This bush guides the upper end of a speedometer's pointer axle. It also works with an oil pot on that axle to damp the pointer. Heights are from the upper face of the plate that holds it.

- Plate: steel, 1.5 mm thick, with a 3.5 mm reamed hole.
- Axle: ground steel, 2.02 mm in diameter, passing right through. Side play is at most 0.1 mm in all.
- Oil pot: fixed on the axle, with a well 3.9 mm in diameter. Its rim is at −2.4 mm and its floor at −4.9 mm. Silicone oil fills the gap between the well and a fixed surface, which this part provides.
- The axle must not lift more than 1 mm, or its foot may leave its bearing.
- The pointer's hub ends at +0.9 mm and turns there.
- The side load is under 1 N, with slow, part-turn movement.

20,000 a year are needed.

One turned brass piece can do all three jobs: guide the axle, shear the oil and stop the lift.

It is pressed into the plate at 3.53 mm diameter. A flange 4.8 mm wide and 0.4 mm thick sets its depth and leaves 0.5 mm below the pointer's hub. The body reaches down to −4.4 mm, which is 2 mm into the well, with an oil film of (3.9 − 3.53) / 2 = 0.185 mm. Its foot stands 0.5 mm above the pot's floor, so a knock can lift the axle only that far.

The bore is 2.1 mm for a 1.5 mm land at the top, 0.08 mm over the axle. Most of that land sits inside the plate, where the 0.03 mm press closes the bore by about as much, so some 0.05 mm of play is left. Below that it opens to 2.4 mm. A close bore over the whole 4.8 mm would bind on a slightly tilted axle. The wide bore opens at the foot, so both diameters can be drilled from there. The foot has a lead for pressing.

CAD program (FreeCAD, mm):

```python
"""Upper bush."""

import FreeCAD as App
import Part
from FreeCAD import Vector

DIAL_Z = 77.4
FRAME_T = 1.5
EMBOSS_H = 0.9
BRIDGE_Z = DIAL_Z - EMBOSS_H - FRAME_T
NEEDLE_D = 2
POT_Z = 71.6
NEEDLE_LIFT = 0.5
UPPER_BUSH_D = 3.5
PRESS = 0.03

BUSH_FOOT, BUSH_PRESS_R = POT_Z + NEEDLE_LIFT - BRIDGE_Z - FRAME_T, (UPPER_BUSH_D + PRESS) / 2
UPPER_BUSH = [
    (1.55, BUSH_FOOT),
    (BUSH_PRESS_R, BUSH_FOOT + 0.3),
    (BUSH_PRESS_R, 0),
    (2.4, 0),
    (2.4, 0.4),
    ((NEEDLE_D + 0.1) / 2, 0.4),
    ((NEEDLE_D + 0.1) / 2, -1.1),
    ((NEEDLE_D + 0.4) / 2, -1.1),
    ((NEEDLE_D + 0.4) / 2, BUSH_FOOT),
]

profile = Part.makePolygon([Vector(r, 0, z) for r, z in UPPER_BUSH + UPPER_BUSH[:1]])
result = Part.Face(profile).revolve(Vector(0, 0, 0), Vector(0, 0, 1), 360)
Part.show(result)
```
